- Carries a belt drive's reducer and motor out beside a moving arm.
- Datum: the reducer's axis, x toward the far pulley.
- Reducer: 80 mm body, pilot 50 mm across and 5 mm long, four M6 threads, 12 deep, on a 68 mm circle at 45 degrees. It seats on the plate's outer face; its shaft points inward to the pulley.
- Support: an aluminium block with a flat face, x = -105 to -45, 99 mm wide, behind the plate. It can be tapped and pinned.
- The belt's middle is 31 mm inside the support's face.
- Load: 1 kN of belt pull along x; reducer and motor weigh 5.2 kg.
- The drive must come off and return to the same place.
- Damp air, 60 a year.

The plate reaches sideways from its support to the reducer, so bending at the support's edge sizes it. The belt pulls 37 mm from the plate's middle: 1,000 N x 37 mm / 2,400 mm³ = 15 MPa in a section 100 x 12 mm, and under 25 MPa across the reducer's nearer screws. That is little for 6061-T6, which also keeps weight off the arm.

It is sawn from flat bar, 150 mm long. Its back end is flush with the support, and its front end stops 45 mm past the axis, just beyond the reducer's body.

A 50 mm bore centres the reducer. The four M6 heads are sunk 6.5 mm into the pulley's side. Four M8 screws clamp the plate to the support, clear of the reducer's body, and two 6 mm pins bring it back to the same place. It is anodised against the damp.

The part in OpenSCAD (millimetres):

```openscad
// Motor plate.

$fn = 96;
eps = 0.01;

CLEAR_6 = 6.6;
CLEAR_8 = 9;
SINK_6 = 11;
SINK_DEEP_6 = 6.5;
REDUCER_NOSE = 50;
REDUCER_CIRCLE = 68;
PIN_D = 6;
LEAD_IN = 0.5;
MOUNT_H = 85;
MOUNT_T = 12;
MOUNT_W = 100;
MOUNT_ENDS = [-105, 45];
MOTOR_BLOCK_X = -75;
MOTOR_BLOCK_H = MOUNT_H - MOUNT_T;

function pair(half, middle = 0) = [middle - half, middle + half];
function grid(xs, ys) = [for (x = xs, y = ys) [x, y]];
function bolt_circle(diameter) =
    grid(pair(diameter / 2 * cos(45)), pair(diameter / 2 * cos(45)));

MOUNT_HOLES = grid(pair(17, MOTOR_BLOCK_X), pair(36));
MOUNT_PINS = grid([MOTOR_BLOCK_X], pair(36));

// Holes that go up into the plate from its lower face.
module holes(points, diameter, depth) {
    for (p = points)
        translate([p[0], p[1], MOTOR_BLOCK_H - eps])
            cylinder(d = diameter, h = depth + eps);
}

// Counterbored screw holes, with the heads in the lower face.
module sunk_holes(points) {
    holes(points, CLEAR_6, MOUNT_T + eps);
    holes(points, SINK_6, SINK_DEEP_6);
}

// Pilot bore and screws of a reducer that stands on the upper face.
module reducer_seat() {
    radius = REDUCER_NOSE / 2;
    rotate_extrude()
        polygon([
            [0, MOTOR_BLOCK_H - eps],
            [radius, MOTOR_BLOCK_H - eps],
            [radius, MOUNT_H - LEAD_IN],
            [radius + LEAD_IN + eps, MOUNT_H + eps],
            [0, MOUNT_H + eps]
        ]);
    sunk_holes(bolt_circle(REDUCER_CIRCLE));
}

module mount() {
    difference() {
        translate([MOUNT_ENDS[0], -MOUNT_W / 2, MOTOR_BLOCK_H])
            cube([MOUNT_ENDS[1] - MOUNT_ENDS[0], MOUNT_W, MOUNT_T]);
        reducer_seat();
        holes(MOUNT_HOLES, CLEAR_8, MOUNT_T + eps);
        holes(MOUNT_PINS, PIN_D, MOUNT_T + eps);
    }
}

mount();
```
